Behind the rear landing leg of a survey drone, a cross frame must tie the belly to the equipment deck and spread the landing load. We need 150 a year.

Datum: the pod's centre line, z = 0 at the joint of its upper and lower shells.

- At this station the pod is 84 mm in half width and 79 mm deep below the joint, outside. The shells are 1.1 mm thick.
- Inside each side joint runs a strip 16 mm high and 0.5 mm thick.
- The deck is 116 mm wide; its underside is at z = -25. The space above it must stay open for equipment.
- The leg's block has a flat wall, 68 mm wide, from belly to deck, against the frame's front face. When one foot lands first, it brings 26 N m of roll.
- Damp is possible; weight matters.

The load lies in the frame's own plane, so a flat plate suits it. I cut it by laser from 3 mm birch plywood, which is light, bonds well and can be varnished against damp.

The outline follows the inside of the shells, with a flat on each side to pass the joint strip. A notch 116.2 mm wide, open at the top, takes the deck on its floor at z = -25. The two arms beside it rise to z = 28, so the frame holds the shells on both sides of their joint.

A window of 100 x 26 mm saves about 5 g. It leaves a 10 mm bar under the deck and about 16 mm above the belly. The leg block's wall is glued to both bars. Their middles are 39 mm apart, so 26 N m becomes 667 N in each. On the smaller glue face, 68 x 10 mm, that is about 1 MPa.

The part in CadQuery (millimetres):

```python
"""Leg frame."""

import math
import cadquery as cq

SKIN = 1.1
BOND = 0.05  # glue line
DRAFT = math.tan(math.radians(1.5))
STRIP_W = 16
STRIP_T = 0.5
SLIP = 0.2  # play of the deck in its notch, and gap between the frame and each joint strip
POD_ROWS = (  # y, half width, height above and below the joint, fullness above and below (2 is an ellipse)
    (-582, 8, 8, 8, 2, 2), (-574, 19, 16, 16, 2.1, 2.1), (-554, 35, 28, 29, 2.1, 2.1), (-520, 52, 42, 46, 2.3, 2.3),
    (-478, 65, 53, 61, 2.5, 2.5), (-400, 80, 66, 78, 2.7, 2.8), (-300, 87, 75, 88, 3, 3), (-200, 92, 77, 94, 3.4, 3),
    (-100, 94, 74, 98, 3.9, 3), (0, 94, 68, 100, 4, 3), (95, 94, 59, 96, 3.8, 3), (150, 90, 53, 86, 3.2, 2.8),
    (190, 77, 48, 72, 2.7, 2.5), (235, 60, 41, 54, 2.3, 2.3), (280, 42, 34, 38, 2.1, 2.1), (310, 30, 29, 29, 2, 2))
PLY = 3  # frames and decks
LEG_FRAME_Y = 171
REAR_DECK_Z = -23.5
REAR_DECK_W = 116


def between(rows, at):
    """The sizes at a place between rows, on smooth curves that never overshoot them; straight on beyond the ends."""
    k = min(max(sum(row[0] <= at for row in rows) - 1, 0), len(rows) - 2)
    steps = [b[0] - a[0] for a, b in zip(rows, rows[1:])]
    h, t, sizes = steps[k], (at - rows[k][0]) / steps[k], []
    for i in range(1, len(rows[0])):
        rates = [(b[i] - a[i]) / step for a, b, step in zip(rows, rows[1:], steps)]
        inner = [3 * (g + j) / ((2 * j + g) / p + (j + 2 * g) / q) if p * q > 0 else 0 for p, q, g, j in zip(rates, rates[1:], steps, steps[1:])]
        slopes = [1.5 * rates[0] - inner[0] / 2, *inner, 1.5 * rates[-1] - inner[-1] / 2]
        a, b, p, q = rows[k][i], rows[k + 1][i], slopes[k] * h, slopes[k + 1] * h
        sizes.append(a + p * t if t < 0 else b + q * (t - 1) if t > 1 else (1 + 2 * t) * (1 - t) ** 2 * a + t * (1 - t) ** 2 * p + t * t * (3 - 2 * t) * b + t * t * (t - 1) * q)
    return sizes


def hull_point(rows, y, s, side):
    """A point of the upper (side 1) or lower half of the pod; s runs from +x (0) over the crown to -x (1)."""
    wide, up, down, full_up, full_down = between(rows, y)
    high, n = (up, full_up) if side > 0 else (down, full_down)
    c, d = math.cos(math.pi * s), math.sin(math.pi * s)
    r = (abs(c) ** n + abs(d) ** n) ** (-1 / n)
    return cq.Vector((wide - DRAFT * high * r * d) * r * c, y, side * high * r * d)


def normal(rows, y, s, side, step=1e-3):
    along = hull_point(rows, y + step, s, side) - hull_point(rows, y - step, s, side)
    across = hull_point(rows, y, s + step, side) - hull_point(rows, y, s - step, side)
    return along.cross(across).normalized() * side


def under(rows, y, s, side, depth):
    """The point of the same section that lies so deep under the surface."""
    n = normal(rows, y, s, side)
    flat = cq.Vector(n.x, 0, n.z)
    return hull_point(rows, y, s, side) - flat * (depth / flat.dot(flat))


def hull_line(rows, y, side, depth):
    return [under(rows, y, k / 20, side, depth) for k in range(21)]


def strip_reach(rows, y, depth):
    """The least x at the edges of the joint's strip, so deep under the outside."""
    highs = between(rows, y)[1:3]
    return min(under(rows, y, math.asin(STRIP_W / 2 / high) / math.pi, side, depth).x for side, high in zip((1, -1), highs))


def former(rows, y, thick):
    """A frame of that thickness that lies against both shells."""
    halves, depth = [], SKIN + 2 * BOND
    for side in (1, -1):
        faces = zip(hull_line(rows, y - thick / 2, side, depth), hull_line(rows, y + thick / 2, side, depth))
        halves.append([min(((p.x, p.z) for p in pair), key=lambda p: math.hypot(*p)) for pair in faces])
    joint = min(halves[0][0][0], halves[1][0][0])
    upper = [(joint, 0), *halves[0][1:-1], (-joint, 0)]
    lower = [(-joint, 0), *halves[1][-2:0:-1], (joint, 0)]
    return (
        cq.Workplane("XZ")
        .spline(upper, parameters=list(range(len(upper))))
        .spline(lower, parameters=list(range(len(lower))))
        .close()
        .extrude(thick / 2, both=True)
    )


def frame(rows, y, thick):
    """A former with a flat on each side, which passes the strip."""
    half = min(strip_reach(rows, y + way * thick / 2, SKIN + 2 * BOND + STRIP_T) for way in (1, -1)) - SLIP
    return former(rows, y, thick).intersect(cq.Workplane("XY").box(2 * half, 2 * thick, 400))


def window(at, size, radius=8):
    return (
        cq.Workplane("XY")
        .box(size[0], 2 * PLY, size[1])
        .edges("|Y")
        .fillet(radius)
        .translate((at[0], 0, at[1]))
    )


def leg_frame():
    """An open cradle for the rear deck, which spreads the rear landing leg's load into the belly."""
    notch = (
        cq.Workplane("XY", origin=(0, 0, REAR_DECK_Z - PLY / 2))
        .box(REAR_DECK_W + SLIP, 2 * PLY, 200, centered=(True, True, False))
    )
    return (
        frame(POD_ROWS, LEG_FRAME_Y, PLY)
        .cut(notch)
        .cut(window((0, 78), (240, 100), 1))
        .cut(window((0, -48), (100, 26), 12))
    )


result = leg_frame()
```
